Lid for the open side of an end pole in a 240 V breaker. Positions are (from back, from load end) in mm; heights are from the seam.

- Its outer face is the breaker's side, 3.2 above the seam. Rivet ends 4.8 across and 1.1 high must not stand proud.
- The housing below has sockets 6.1 across and 4.5 deep at (55.1, 73.5), (21.8, 16.5), (6.6, 60.6) and (61, 20.4), with 3 mm rivets through them. Live parts must be kept off the rivets. Its line end has an open slot for a tongue, 24.9 to 39.1 from the back, 1.5 wide and 4.2 deep.
- It bears one end of: a handle with a 3.15 bore at (54.5, 54.1); a cam journal, 5.0, at (50.2, 38.1); a latch ear, 1.6 × 1.0, at (54, 33.8), reaching 1.75 up; a magnet yoke and an arc chute, with 2.4 holes at (33, 27.7) and (13.2, 52).
- A 3.4 post at (28, 65) ends 0.75 below the seam and needs support. The cradle on it has its upper face 2.55 below the seam.
- Other moving parts reach 1.6 up.
- Arcs and hot gas inside; 300,000 a year.

Arcs and live parts call for a thermoset, so the cover is compression moulded in BMC with every feature open along the pull.

Of its 3.2 mm, a 1.7 mm recess clears the moving parts and leaves a 1.5 mm wall. Four spigots, 5.9 mm across and 4.5 mm long, do three jobs: they locate the cover with 0.2 mm of play, carry the rivets' clamp and sheathe the rivets from live parts. Sinks 1.9 mm deep hide the rivet ends.

The handle turns on a 3 mm stub post. The latch ear sits in a blind 2.1 mm bore and the cam in a blind 5.25 mm bore with a lead-in. Cut through the full 3.2 mm, the cam's bore would open in the breaker's side, and hot gas could escape round the journal. So it ends 1.7 mm above the seam: that leaves a 1.5 mm wall and clears the journal's end by 0.1 mm. At the cradle a 6.2 mm boss reaches 2.4 mm below the seam, so its 3.6 mm hole supports the post's free end and its face keeps the cradle within 0.15 mm. A tongue at the line end enters the housing.

The part in build123d (millimetres):

```python
"""Left cover. X runs from the back, Y from the load end; Z = 0 is the middle of the pole, 3.15 below the seam."""

from math import copysign
from build123d import *

PITCH, LENGTH, SHOULDER, PANEL, FACE = 12.7, 79.2, 60.5, 63.5, 65.7
COVER, DRAFT = 3.2, 1.0
WALL, CORE_DRAFT = 1.5, 0.5
SIDE = PITCH / 2
SEAM, ROOM = SIDE - COVER, SIDE - WALL
INNER = ROOM - 0.2  # half width of what moves between the walls
PLAY, SNUG, LEAD_IN = 0.1, 0.06, 0.3
CHANNEL_HALF = 4.1
STAB_DEPTH, STAB_Y = 19.1, LENGTH - 10.9  # slot for the bus stab of a one-inch plug-in load center (UL 67, UL 489)
HOOK_Y, HOOK_X, NOTCH, RELIEF = LENGTH - 70.6, 6.1, 2.0, 1.5  # hook for the rail of the same load center
LABEL_FACE, RAILS, STEP_Y = (15.8, 32.3), (46, 62.7), LENGTH - 7.1  # raised face for its dead front
JAW_POCKET = (71.7, 78)
RIVETS = [(55.1, 73.5), (21.8, 16.5), (6.6, 60.6), (61, 20.4)]
RIVET_D = 3
SINK_D = 6.2
SINK = 1.9
SPIGOT_D, SPIGOT = 5.9, 4.5  # rings of the cover that locate it, bear the rivets' clamp and keep live parts 7.5 from them
PILOT_PLAY = 0.2  # of the four spigots in their sockets and the four bosses in their sinks
PIVOT, POST_D = Vector(54.5, 54.1), 3
CONTACT_AT, CONTACT = Vector(15.8, 58), (4.8, 3.8, 1.4)
CRADLE_AT = Vector(28, 65)
CRADLE_T = 1.2
CRADLE_POST = 3.4
JAW_T = 1.2
JAW_BACK, TAIL_W = 22.5, 7
BARRIER_FOOT = (2, 3)
CHUTE_AT, CHUTE, CHUTE_PEG = Vector(13.2, 42.5), (9.5, 12.7, 0.8), Vector(0, 9.5)
DUCT = (3.1, 5.7)  # exhaust duct along the back
LATCH_AT = Vector(54, 33.8)
LATCH_T = 1.0
LATCH_TOP = LATCH_AT.Y + LATCH_T / 2
LATCH_NECK = 2.9
SPRING_X, SPRING_ROOF = 58.8, 36
LATCH_D = 3.2
LATCH_FITTED = 7.2
CAM_AT = Vector(50.2, 38.1)
CAM_D = 5.1
BIMETAL_X = (18.2, 60.5)
BIMETAL_Y = 26.5
BIMETAL_T = 1.5
YOKE_AT, YOKE_L, YOKE_T = Vector(33, 23.2), 22, 1.0  # pulls the latch from about 570 A
PEG_D = 2.2
PEG_UP = 4.5
STRAP_T = 1.5
STRAP_Y = 20
ADJUST = Vector(47.2, 16.8)
ADJUST_D = 2.5
LUG_AT, LUG, LUG_WINDOW, LUG_BACK = Vector(26, 9.1), (19, 10, 9.2), (8, 6.4), 3.5  # takes 14 to 4 AWG (UL 486) at 4 N m
STRAP_X = LUG_AT.X + LUG_BACK + STRAP_T / 2
LANE, WELL_Y, LIP_X = CRADLE_T / 2 + 0.15, 20.6, 21  # side of the lane, bottom of the well for the slack, end of the floor over it
GUIDE_X = {-1: 16.2, 1: LIP_X + 1}  # the cradle's guide ribs begin here; the cover's leaves the well free
PAD_Y = CONTACT_AT.Y + CONTACT[2]
ROOF = PAD_Y + JAW_T + PLAY


def profile(points, radius=0):
    """A polygon with round corners: (x, y) or a point takes the common radius, (x, y, r) or (point, r) its own."""
    corners = [(p, radius) if isinstance(p, Vector) else p if isinstance(p[0], Vector)
               else (Vector(p[:2]), p[2] if len(p) > 2 else radius) for p in points]
    with BuildSketch() as sketch:
        with BuildLine():
            FilletPolyline(*[p for p, _ in corners], radius=[r for _, r in corners], close=True)
        make_face()
    return sketch.sketch


def box(x0, y0, x1, y1, radius=0):
    return profile([(x0, y0), (x1, y0), (x1, y1), (x0, y1)], radius)


def disc(centre, diameter):
    with BuildSketch() as sketch, Locations(Vector(centre)):
        Circle(diameter / 2)
    return sketch.sketch


def prism(shape, z0, z1, taper=0, mode=Mode.ADD):
    """Extrudes a sketch from z0 to z1, narrowing toward z1."""
    root = Plane((0, 0, z0), z_dir=(0, 0, z1 - z0))
    with BuildPart() as feature:
        extrude(Pos(0, 0, z0) * shape, abs(z1 - z0), dir=root.z_dir)
        if taper:
            draft(feature.faces().filter_by(Axis.Z, reverse=True), root, taper)
    add(feature.part, mode=mode)


def cut(shape, z0, z1, taper=0):
    prism(shape, z0, z1, taper, Mode.SUBTRACT)


def peg(at, diameter, z0, z1):
    """A round post with a lead-in at z1."""
    shoulder = z1 - copysign(LEAD_IN, z1 - z0)
    prism(disc(at, diameter), z0, shoulder)
    prism(disc(at, diameter), shoulder, z1, 45)


def case_outline(top_corner):
    low, high = LABEL_FACE
    return profile([
        *top_corner, (SHOULDER, LENGTH, 1), (SHOULDER, STEP_Y), (PANEL, STEP_Y, 0.8), (PANEL, RAILS[1]), (FACE, RAILS[1], 0.8),
        (FACE, RAILS[0], 0.8), (PANEL, RAILS[0]), (PANEL, high), (FACE, high, 0.8), (FACE, low, 0.8), (SHOULDER + 0.5, low),
        (SHOULDER + 0.5, 8.8, 1.2), (55, 8.8, 1.2), (55, 0, 1.5), (11.2, 0, 1.5), (11.2, 7, 3), (HOOK_X + NOTCH, 12.9),
        (HOOK_X, 12.9), (HOOK_X, HOOK_Y, 1.2), (0, HOOK_Y, 1.2), (0, 21.5, 0.7), (RELIEF, 21.5), (RELIEF, 62.3), (0, 62.3, 0.7)], 0.3)


def shell(outline, side, bosses=False):
    """The outside of a case half, from the seam to the side at -1 (base) or +1 (cover)."""
    face = side * SIDE
    with BuildPart() as half:
        prism(outline, SEAM, face, DRAFT)
        chamfer(half.faces().sort_by(Axis.Z)[-(side > 0)].edges(), 0.3)
        for at in RIVETS:
            if bosses:  # they enter the sinks of the next pole, line it up and sheathe the rivets
                prism(disc(at, SINK_D - PILOT_PLAY), face, face + SINK - PLAY, 3)
            else:
                cut(disc(at, SINK_D), face, face - side * SINK, 3)
        cut(profile([(4.5, 7), (4.5, 14.2, 0.4), (7, 14.2, 0.4), (10.3, 7)]), face, side * (SIDE - 1.5))  # relief beside the hook
    return half.part


def tail_way(top, play):
    # The way for the jaw's tails and contacts through the walls of the two poles that it feeds
    x0, x1 = CONTACT_AT.X - TAIL_W / 2 - PLAY - play, CONTACT_AT.X + TAIL_W / 2 + PLAY + play
    toe, step = x1 + BARRIER_FOOT[0], ROOF - 2 * PLAY + play
    sole = step - BARRIER_FOOT[1] - 2 * play
    return [(x0, top), (x0, sole), (toe, sole), (toe, step), (x1, step)], x1


def jaw_way():
    low, high, back = JAW_POCKET[0], JAW_POCKET[1] - 0.25, JAW_BACK + JAW_T + 0.2
    way, front = tail_way(high, PLAY)
    return profile([*way, (front, low), (back, low), (back, high)], 0.5)


def air_gap(side):
    # A shallow panel in a face that lies against the next pole: it keeps one bimetal's heat from the other
    cut(profile([(4, 24), (46, 24), (46, 43), (59, 43), (59, 67), (49, 67), (49, 75.5), (26.5, 75.5), (26.5, 53), (4, 53)], 2), side * SIDE, side * (SIDE - 0.3))


def cover_outside(kind):
    with BuildPart() as cover:
        add(shell(case_outline([(0, STAB_Y, 0.7), (STAB_DEPTH, STAB_Y), (STAB_DEPTH, LENGTH, 0.7)]), 1, bosses=kind != "left"))
        if kind != "left":
            air_gap(1)
        if kind == "right":
            cut(jaw_way(), SIDE, SEAM, CORE_DRAFT)
    return cover.part


def rooms():
    strap0, strap1 = STRAP_X - STRAP_T / 2 - SNUG, STRAP_X + STRAP_T / 2 + SNUG
    strap_low, strap_high = STRAP_Y - STRAP_T / 2 - SNUG, STRAP_Y + STRAP_T / 2 + SNUG
    lug0, lug1 = LUG_AT.X - 0.2, LUG_AT.X + LUG[0] + 0.2
    low, high = LUG_AT.Y - LUG[1] / 2 - 0.2, LUG_AT.Y + LUG[1] / 2 + 0.2
    shelf, floor, lintel = YOKE_AT.Y - PLAY, CHUTE_AT.Y - PLAY, CHUTE_AT.Y + CHUTE[1] + PLAY
    well0, well1 = DUCT[1] + 1.4, YOKE_AT.X - YOKE_L / 2
    root0, root1 = BIMETAL_Y - STRAP_T - SNUG, BIMETAL_Y + BIMETAL_T + 0.3
    head0, head1, seat = ADJUST.X - ADJUST_D - 0.4, ADJUST.X + ADJUST_D + 0.4, ADJUST.Y + WALL
    wire = (STRAP_X + STRAP_T / 2 + LUG_AT.X + LUG_BACK + LUG_WINDOW[0]) / 2
    mechanism = profile([
        (25.4, 76.3, 2), (40.7, 76.3), (40.7, 77.2), (50.6, 77.2, 1), (50.6, 69, 4), (61.8, 69, 1), (61.8, 43.3), (55.2, 43.3, 1), (55.2, SPRING_ROOF),
        (61.8, SPRING_ROOF), (61.8, 30), (58, 30), (58, root1), (BIMETAL_X[1] + 0.3, root1), (BIMETAL_X[1] + 0.3, root0), (56.3, root0), (56.3, 14.6, 1),
        (head1 + WALL, 14.6, 1), (head1 + WALL, seat), (head0 - WALL, seat), (head0 - WALL, high + WALL, 1), (35, high + WALL, 1),
        (35, strap_low), (strap1, strap_low, 1.5), (strap1, high), (lug1, high), (lug1, low), (lug0, low), (lug0, high),  # pocket of the lug
        (strap0, high), (strap0, strap_high, 1.5), (35, strap_high),  # the strap's knee is wedged in here, and takes the wire's pull
        (37, STRAP_Y + 1.2), (43, STRAP_Y + 1.2), (43, shelf),
        (well1, shelf), (well1, WELL_Y, 2), (well0, WELL_Y, 5), (well0, floor - WALL, 2),  # well of the braid
        (LIP_X, floor - WALL, 1.1), (LIP_X, floor), (DUCT[1], floor),  # the floor shields it from the arc, and ends in a round lip
        (DUCT[1], WELL_Y - WALL, 6.4), (17.2, WELL_Y - WALL, 1), (17.2, 11.8, 4),
        (lug0 - WALL, 11.8, 1), (lug0 - WALL, 1.7, 1), (16.4, 1.7),  # arc gas cools on this way
        (16.4, -1), (12.9, -1), (12.9, 8, 1), (9.2, 15.8, 1), (DUCT[0], 15.8, 1),  # and leaves at the load end, far from the bus
        (DUCT[0], lintel, 1), (11.5, lintel, 2), (11.5, ROOF), (24, ROOF), (24, 68, 1), (25.4, 70, 1)], 0.3)
    channel = profile([(head0, ADJUST.Y), (head1, ADJUST.Y), (head1, 13), (FACE, 13), (FACE, -1), (head0, -1)], 0.3)
    entry = box(wire - CHANNEL_HALF, -1, wire + CHANNEL_HALF, LUG_AT.Y)
    coring = profile([(11.5, ROOF + WALL), (22.4, ROOF + WALL), (22.4, STAB_Y - WALL), (WALL, STAB_Y - WALL), (WALL, 64.8), (11.5, 64.8)], 0.8)
    return (mechanism, ROOM), (coring, ROOM), (channel, CHANNEL_HALF), (entry, CHANNEL_HALF)


def narrow_rooms():
    # Seats of the latch spring and the calibration screw with their half width
    half, shank = LATCH_D / 2 + 0.2, ADJUST_D / 2 + 0.25
    return [(SPRING_X - half, SPRING_ROOF, SPRING_X + half, LATCH_TOP + LATCH_FITTED, half),
            (ADJUST.X - shank, ADJUST.Y, ADJUST.X + shank, ADJUST.Y + WALL, shank)]


def hollow_out(side):
    # Rooms, posts and bores that are alike in the base (-1) and the cover (+1)
    wall, beside_cradle = side * ROOM, side * LANE
    for room, half in rooms():
        cut(room, SEAM, side * half, CORE_DRAFT)
    peg(PIVOT, POST_D, wall, side * 1.8)
    prism(disc(CRADLE_AT, 6.2), wall, beside_cradle, DRAFT)
    prism(box(GUIDE_X[side], LATCH_TOP + 0.9, 35, LATCH_TOP + 2.4, 0.7), wall, beside_cradle, CORE_DRAFT)  # guides the cradle's tip into the latch's window
    prism(disc(LATCH_AT, 4.6), wall, side * (LATCH_NECK + 0.25))
    cut(disc(LATCH_AT, 2.1), side * LATCH_NECK, side * (SIDE - 1.25))
    cut(disc(LATCH_AT, 2.1 + 2 * LEAD_IN), side * (LATCH_NECK + 0.25), side * (LATCH_NECK + 0.65), 45)
    peg(YOKE_AT + (0, PEG_UP), PEG_D, wall, side * (INNER - YOKE_T))
    peg(CHUTE_AT + CHUTE_PEG, PEG_D, wall, side * (INNER - CHUTE[2]))
    for at in RIVETS:
        cut(disc(at, RIVET_D + 0.3), SEAM, side * (SIDE + SINK), CORE_DRAFT)


def tongue(play):
    return box(25 - play, LENGTH - 1.4 - play, 39 + play, LENGTH + 10 * play)


kind = "left"

# Left is the breaker's side; middle and right lie against the next pole. Its rim and its tongue close the base
with BuildPart() as cover:
    add(cover_outside(kind))
    hollow_out(1)
    for x0, y0, x1, y1, half in narrow_rooms():
        prism(box(x0 + PLAY, y0 + PLAY, x1 - PLAY, y1 - PLAY), SEAM, half)
    prism(disc(CAM_AT, CAM_D + 2.6), ROOM, SEAM)
    cut(disc(CAM_AT, CAM_D + 0.15), SEAM, ROOM)  # blind, so that no arc gas leaves by the breaker's side
    cut(disc(CAM_AT, CAM_D + 0.15 + 2 * LEAD_IN), SEAM, SEAM + 0.4, 45)
    cut(disc(CRADLE_AT, CRADLE_POST + 0.2), 0, 2.7)
    prism(tongue(0), SEAM, SEAM - 4, DRAFT)
    fillet(cover.faces().sort_by(Axis.Z)[0].edges().sort_by(Axis.X)[0], 2)
    for at in RIVETS:
        prism(disc(at, SPIGOT_D) - disc(at, RIVET_D + 0.3), SEAM, SEAM - SPIGOT, CORE_DRAFT)

result = cover.part
```
